The shell is the visible wall of a tea urn that boils 5 litres and holds at least 5.5 to its mouth. Heights count from the urn's foot, and the shell may rise to 175 mm. A separate bottom has an upturned rim of 210.2 mm inside diameter, 5.5 mm high. A loose lid of 155 mm diameter must sit at the top without sliding off. Two handles fit a wall of 121 mm radius at 105 mm height, on opposite sides, and each lifts with 45 N acting 52 mm out. At the front, 26.5 mm up, a tap's 13.2 mm threaded tail with flats 11.5 mm apart passes through a wall that leans out by 10 degrees, and it must not turn. Boiling water, limescale, daily wiping; 20,000 a year.

Stainless 304 stands boiling water and takes a mirror polish. The wall is 0.7 mm, thick enough to spot weld the handles' brackets to; those welds need a pull test.

From a 210 mm foot that fits inside the bottom's rim, the wall leans out at 10 degrees for the tap, swells to 242 mm at handle height, and closes over a rounded shoulder. This holds about 6.1 litres in under 160 mm of height, so 5 litres can boil without reaching the mouth.

At the top the sheet turns down 4.3 mm to a flat ledge round a 140 mm opening. The lid stands on the ledge, and the wall round it stops it sliding.

The opening is narrower than the belly, so the shell is spun on a split mandrel that comes out in pieces, with an anneal between stages. The tap's hole is drilled undersize and broached out to 13.5 mm, leaving two flats 11.7 mm apart, which key the tail.

The model, in CadQuery:

```python
"""Urn shell."""

from math import cos, radians, sin, tan
import cadquery as cq

URN_T = 0.7
URN_FOOT = 105
URN_HEEL = 7
URN_LEAN = 10
BELLY_Z, BELLY_R, SHOULDER_LEAN, SHOULDER_Z = 105, 85, 23, 156.5
KNEE_Z = BELLY_Z + BELLY_R * sin(radians(SHOULDER_LEAN - URN_LEAN) / 2) / cos(radians(SHOULDER_LEAN + URN_LEAN) / 2)
KNEE_R = URN_FOOT + (KNEE_Z - URN_HEEL) * tan(radians(URN_LEAN))
MOUTH_R, LEDGE_Z = 70, 154.5
URN = [(MOUTH_R, LEDGE_Z), (79, LEDGE_Z, 1.5), (80.5, 159, 2.2), (KNEE_R - (SHOULDER_Z - KNEE_Z) * tan(radians(SHOULDER_LEAN)), SHOULDER_Z, 24), (KNEE_R, KNEE_Z, BELLY_R), (URN_FOOT, URN_HEEL, 10), (URN_FOOT, 2.5)]
TAP_Z = 26.5
TAIL_FLATS = 11.5
TAP_HOLE = 13.5


def beside(points, t):
    """The line that runs t to the right of the given one."""
    ways = [(cq.Vector(*b[:2]) - cq.Vector(*a[:2])).normalized() for a, b in zip(points, points[1:])]
    out = []
    for p, a, b in zip(points, ways[:1] + ways, ways + ways[-1:]):
        q = cq.Vector(*p[:2]) + (a + b).cross(cq.Vector(0, 0, t)) * (1 / (1 + a.dot(b)))
        out.append((q.x, q.y, *(radius + (t if a.cross(b).z > 0 else -t) for radius in p[2:])))
    return out


def section(points, t):
    """The section of a sheet of thickness t, with its corners rounded."""
    outline = points + beside(points, t)[::-1]
    sketch = cq.Sketch().polygon([p[:2] for p in outline + outline[:1]])
    for x, y, radius in (p for p in outline if len(p) == 3):
        sketch = sketch.reset().vertices(cq.selectors.NearestToPointSelector((x, y, 0))).fillet(radius)
    return sketch.reset()


def turned(points, t):
    """That section, revolved about z."""
    return cq.Workplane("XZ").placeSketch(section(points, t)).revolve(360, (0, 0, 0), (0, 1, 0))


TAP_SEAT = cq.Plane(
    origin=(0, -URN_FOOT - (TAP_Z - URN_HEEL) * tan(radians(URN_LEAN)), TAP_Z),
    xDir=(1, 0, 0),
    normal=(0, -cos(radians(URN_LEAN)), -sin(radians(URN_LEAN))),
)

tap_hole = (
    cq.Workplane(TAP_SEAT)
    .circle(TAP_HOLE / 2)
    .extrude(3, both=True)
    .intersect(cq.Workplane(TAP_SEAT).rect(TAIL_FLATS + 0.2, 2 * TAP_HOLE).extrude(3, both=True))
)

result = turned(URN, URN_T).cut(tap_hole)
```
